Three 13.8 kV coils stand in a row and are connected in delta; this conductor, one per transformer and 40 a year, takes 48 A from the top of one end coil to the bottom of the other. It lies on the flat ends of two 28 mm posts with M12 threads, which are 1440 mm apart along the row and 830 mm in height, and a 6 mm thick bar, 40 mm wide, is clamped on top of it at each post. Two shorter links of other phases, 8 mm thick, lie on the same plane of post ends and cross its path at one third and two thirds of the way, while earthed wall posts stand 308 mm out from that plane; at least 90 mm of air is needed to both, for a 60 kV impulse.

A straight bar would run into the two short links, so this one steps outward and bridges them. Its holes are √(1440² + 830²) = 1662 mm apart. Near each end two 60° bends lift it by 160 mm, which leaves 152 mm of air above the 8 mm links. Its outer face is then 168 mm from the post ends, and 140 mm remain to the earthed wall posts.

The bar is copper, 30 × 8 mm. At 48 A it carries only 0.2 A/mm², so the section is there for stiffness over the long span. It is bent the easy way, across its 8 mm thickness, with 20 mm inside radius.

The edges are rounded to 2 mm, because a coating thins out on a sharp edge and the electric field gathers there. Epoxy covers the bar except at its ends, which stay bare as contacts and have 13.5 mm holes for M12 bolts.

CAD program (CadQuery, mm):

```python
"""Long delta link: a round-edged bar, set out to bridge the two short links."""

from math import dist, radians, tan
import cadquery as cq

LEG_PITCH = 720
POST_Z = 415
LINK_W = 30
LINK_T, LINK_END, LINK_GAP, JOGGLE_AT, JOGGLE_ANGLE = 8, 18, 152, 50, 60  # the long delta link bridges the short ones with 6 inches of air
BUS_BEND = 20
BAR_EDGE = 2
CLEAR = {5: 5.5, 6: 6.6, 8: 9, 10: 11, 12: 13.5, 16: 17.5, 20: 22}  # clearance holes


def pierce(body, d, *points):
    """Holes right through, along z."""
    return body.cut(cq.Workplane("XY").pushPoints(points).circle(d / 2).extrude(LINK_T))


def bent_bar(line, t, radius, width):
    """Busbar with rounded edges, bent the easy way along its middle line."""
    path = cq.Wire.makePolygon([cq.Vector(x, 0, z) for x, z in line]).fillet(radius + t / 2)
    x, z = line[0]
    return (
        cq.Workplane("YZ", origin=(x, 0, z))
        .sketch()
        .rect(width, t)
        .vertices()
        .fillet(BAR_EDGE)
        .finalize()
        .sweep(path)
    )


LONG_LINK = dist((0, POST_Z), (2 * LEG_PITCH, -POST_Z))
JOGGLE = [(-LINK_END, LINK_T / 2), (JOGGLE_AT, LINK_T / 2), (JOGGLE_AT + (LINK_GAP + LINK_T) / tan(radians(JOGGLE_ANGLE)), LINK_GAP + 1.5 * LINK_T)]
LONG_LINK_LINE = JOGGLE + [(LONG_LINK - x, z) for x, z in JOGGLE[::-1]]

part = bent_bar(LONG_LINK_LINE, LINK_T, BUS_BEND, LINK_W)
result = pierce(part, CLEAR[12], (0, 0), (LONG_LINK, 0))
```
